A toy puppy's head is swung by a motor through its neck post, yet a child must be able to twist it by hand, and this piece couples post and head. It slides on the post, which is of acetal, 9 mm across with two flats 8 mm apart, and is pressed on the plastic floor of the head by a coil spring 12 mm over its coils and 7 mm long when fitted, where it gives about 14 N. Under that floor the head rests on the post's flange, 14 mm across. A steel shim, 15 mm across and 9.3 mm above that floor, backs the spring. Across the floor runs a groove 0.5 mm deep, 0.6 mm wide at its bottom, with flanks at 30°; it lies parallel to the flats when the head looks ahead. The head's recess is 15.4 mm across, and a 90 N pull may lift the head no more than 1.5 mm. 100,000 are needed yearly.

The plate must turn with the post, slide along it and slip on the head, so I mould it in acetal, which slides well on other plastics. Its bore copies the post's flats with 0.1 mm of play a side.

Two ridges under the plate drop into the groove and click the head straight. They have the groove's 30° flanks, so on a greased post a twist lifts the plate against the spring instead of breaking something. They start 5.2 mm from the axis, where they have leverage.

On a dry post the plate all but jams. At 100 mN m through the plate, with friction of 0.23 under the ridges, they lift it with 17.5 N. But the same twist presses the edges of the post's narrow flats on the bore with 27 N each, and at a friction of 0.3, usual for dry acetal on acetal, that holds the plate back with 16 N. What is left can't beat the spring's 14 N, and the twist goes on into the neck's gears. So I have the post's flats coated with silicone grease before the plate is put on: at a friction of 0.1 they hold back only 5 N, and the ridges leave the groove at about 115 mN m, or 140 with the head's friction on the post's flange, which then bears 20 N.

The floor is 1.8 mm thick. With the ridges it takes 2.3 mm and leaves the spring its 7 mm. A sleeve round the spring guides it and limits the lift: it meets the shim after 0.8 mm with the ridges out of the groove, and after 1.3 mm with them in. At 90 N its 1 mm wall carries about 2 MPa.

The model, in OpenSCAD:

```openscad
/* Clutch plate. The head slips at about 40 mN m, half of it on the post's flange, and the two ridges leave the groove at about 140 with the post's flats greased.
Z = 0 is at the ridges' tips, which stand on the head's floor when they are out of the groove. */

$fn = 96;

DRAFT = 1.0;
FAR = 45;  // past the outside of the plate
POST = 9;
POST_FLATS = 8;
CLUTCH = 14.6;
CLUTCH_THICK = 2.3;
SPRING_OUTER = 12;
SPRING_FITTED = 7;
// the head clicks in where it looks ahead
DETENT = 0.5;
DETENT_TIP = 0.6;
DETENT_FLANK = 30;
DETENT_FROM = 5.2;
HEAD_LIFT = 0.8;  // the clutch plate's sleeve meets the shim when the head is pulled up this far with the ridges out of the groove

// A round post or core pin along Z, d across at its tip and wider toward its root.
module post(tip, root, d, draft = DRAFT) {
    long = abs(root - tip);
    wide = d + 2 * long * tan(draft);
    translate([0, 0, min(tip, root)])
        cylinder(h = long, d1 = tip < root ? d : wide, d2 = tip < root ? wide : d);
}

// The neck post's keyed section.
module flatted(z0, z1, more = 0) {
    translate([0, 0, z0])
        linear_extrude(z1 - z0)
            intersection() {
                circle(d = POST + more);
                square([2 * FAR, POST_FLATS + more], center = true);
            }
}

// The ridge of the head's detent, or its notch: along X, with its tip at z.
module detent(z, start, end) {
    root = DETENT_TIP / 2 + 2 * DETENT / tan(DETENT_FLANK);
    translate([start, 0, z])
        rotate([90, 0, 90])
            linear_extrude(end - start)
                polygon([
                    [-DETENT_TIP / 2, 0],
                    [DETENT_TIP / 2, 0],
                    [root, 2 * DETENT],
                    [-root, 2 * DETENT]
                ]);
}

difference() {
    union() {
        post(CLUTCH_THICK + SPRING_FITTED - HEAD_LIFT, DETENT, CLUTCH);
        for (turn = [0, 180])
            rotate(turn)
                detent(0, DETENT_FROM, CLUTCH / 2 - 0.2);
    }
    post(CLUTCH_THICK, FAR, SPRING_OUTER + 0.4);  // the sleeve guides the spring
    flatted(-1, 5, 0.2);
}
```
